Ten cables and hoses rise through the hollow waist of a robot and twist 180° each way as it turns. This part holds their upper grip, a rubber grommet, and turns with the waist.

Datum: top of the waist tube's collar, on the axis.
- The tube's collar is 98 mm across, with a bore of 82 mm, 15 mm deep.
- The lines run free and straight from 416 mm below the datum. They may twist by 360° a metre, so the grommet's underside must lie at least 84 mm up.
- Grommet: 14 mm deep, with a 2 mm lip on top.
- Lines: 858 mm² in all, filling no more than 40% of the passage.
- A motor plug hangs 109 mm above the datum.
- From 10 mm up, a swinging casting passes 33 mm from the axis.
- The harness may twist the part with 10 N m.
- 300 a year.

The height follows from the twist: 84 mm of free run plus the 14 mm grommet makes 98 mm. With the grommet's lip it ends 9 mm below the plug.

The width is caught between two limits. A 54 mm bore has 2,290 mm², of which the lines fill 37%. A 2 mm wall brings the outside to 58 mm, which leaves 4 mm to the swinging casting.

It is a round part with steps, so I turn it from thick steel tube. The foot is pressed into the collar with 0.08 mm of interference over 12 mm. At a pressure of 10 MPa and friction of 0.1 that holds about 127 N m, far more than the harness asks, so it needs no screws. An 88 mm flange, 6 mm high, stops it on the collar and stays under the casting's sweep. Inside, the bore opens downward in a funnel, which leads the twisting lines in.

The model, in build123d:

```python
"""Waist neck."""

from collections import namedtuple
from math import acos, radians, sin, tan
from build123d import *

STOCK = 3
LEAD_IN = 0.5
EDGE_BREAK = 1
PITCH = {3: 0.5, 4: 0.7, 5: 0.8, 6: 1, 8: 1.25, 10: 1.5, 12: 1.75, 16: 2, 20: 2.5}


def outline(corners):
    """A face through corners (x, y, radius)."""
    edges, ends = [], []
    for before, here, after in zip([corners[-1], *corners], corners, [*corners[1:], corners[0]]):
        p, r = Vector(here[:2]), here[2] if len(here) > 2 else 0
        a, b = (Vector(before[:2]) - p).normalized(), (Vector(after[:2]) - p).normalized()
        half = acos(a.dot(b)) / 2
        ends.append((p + a * (r / tan(half)), p + b * (r / tan(half))))
        if r:
            edges.append(Edge.make_three_point_arc(ends[-1][0], p + (a + b).normalized() * (r / sin(half) - r), ends[-1][1]))
    edges += [Edge.make_line(a[1], b[0]) for a, b in zip(ends, [*ends[1:], ends[0]])]
    face = Face(Wire(edges))
    return face if face.normal_at().Z > 0 else -face


def rect(x0, y0, x1, y1, r=0):
    return outline([(x0, y0, r), (x1, y0, r), (x1, y1, r), (x0, y1, r)])


def turned(profile, at=Plane.XY):
    """A solid of revolution about the plane's Z, through corners (r, z, radius)."""
    return at * Solid.revolve(Plane.XZ * outline(profile), 360, Axis.Z)


def prism(face, z0, z1):
    return Solid.extrude(Pos(0, 0, z0) * face, (0, 0, z1 - z0))


def pilot_depth(holes):
    return holes.depth + 3 * PITCH[holes.size]


def hole_shapes(at, holes):
    r, depth = holes.size / 2, holes.depth
    if holes.kind == "tap":
        core, floor = r - PITCH[holes.size] / 2, pilot_depth(holes)
        profile = [(r, 0.5), (r, -depth), (core, -depth), (core, -floor), (0, -floor - core * tan(radians(20)))]
    elif holes.head:
        profile = [(holes.head[0] / 2, 0.5), (holes.head[0] / 2, -holes.head[1]), (r, -holes.head[1]), (r, -depth), (0, -depth)]
    elif holes.countersink:
        profile = [(holes.countersink / 2 + 0.5, 0.5), (r, r - holes.countersink / 2), (r, -depth), (0, -depth)]
    else:
        profile = [(r, 0.5), (r, -depth), (0, -depth)]
    shape = turned([(0, 0.5), *profile])
    return [at.location * Pos(x, y, -holes.sunk) * shape for x, y in holes.points]


def seat_shapes(seat):
    """What the machines take away at a seat."""
    shapes, profile, level = [], [], -LEAD_IN
    if isinstance(seat.face, tuple):
        shapes.append(seat.at * prism(rect(-seat.face[0] / 2, -seat.face[1] / 2, seat.face[0] / 2, seat.face[1] / 2, 10), 0, STOCK + 2))
    elif seat.face:
        profile = [(seat.face / 2, STOCK + 2), (seat.face / 2, 0)]
    if seat.bores:
        mouth = seat.bores[0][0] / 2 + LEAD_IN
        profile += [(mouth, 0)] if profile else [(mouth, STOCK + 2), (mouth, 0)]
        for k, (d, depth) in enumerate(seat.bores):
            profile += [(d / 2 + 2 * LEAD_IN, level), (d / 2, level - 2 * LEAD_IN)] if 0 < k == seat.lead else [(d / 2, level)]
            profile.append((d / 2, -depth))
            level = -depth
    if profile:
        shapes.append(turned([(0, STOCK + 2), *profile, (0, profile[-1][1])], seat.at))
    if seat.edge:
        r, reach = seat.edge / 2, 2 * EDGE_BREAK
        shapes.append(turned([(r - reach, EDGE_BREAK), (r + EDGE_BREAK, -reach), (r + EDGE_BREAK, EDGE_BREAK)], seat.at))
    return shapes, [shape for holes in seat.holes for shape in hole_shapes(seat.at, holes)]


def machine(seats):
    """Cuts the seats from the piece that is being built: faces and bores, then holes."""
    for seat in seats:
        for shapes in seat_shapes(seat):
            if shapes:
                add(shapes, mode=Mode.SUBTRACT)


WAIST_TUBE = (90, 80)
PRESS = 0.08


def chamfered(profile):
    points = []
    for before, here, after in zip([profile[-1], *profile], profile, [*profile[1:], profile[0]]):
        p = Vector(here[:2])
        points += [tuple(p + (Vector(q[:2]) - p).normalized() * here[2])[:2] for q in (before, after)] if len(here) > 2 else [here]
    return points


def half_section(profile):
    return Plane.XZ * outline(chamfered(profile))


Turned = namedtuple("Turned", "profile seats", defaults=((),))
NECK = (58, 54)
NECK_H = 98
NECK_SEAT = (82, 14)
NECK_FLANGE = (88, 6)
WAIST_NECK = Turned([(WAIST_TUBE[1] / 2 - 2, -NECK_SEAT[1]), ((NECK_SEAT[0] + PRESS) / 2, -NECK_SEAT[1], 1), ((NECK_SEAT[0] + PRESS) / 2, 0), (NECK_FLANGE[0] / 2, 0, 0.5), (NECK_FLANGE[0] / 2, NECK_FLANGE[1], 1),
                     (NECK[0] / 2, NECK_FLANGE[1], 3), (NECK[0] / 2, NECK_H, 0.5), (NECK[1] / 2, NECK_H, 0.5), (NECK[1] / 2, 12), (NECK[1] / 2 + 2, 0)])
piece = WAIST_NECK

with BuildPart() as part:
    revolve(half_section(piece.profile), Axis.Z)
    machine(piece.seats)

result = part.part
```
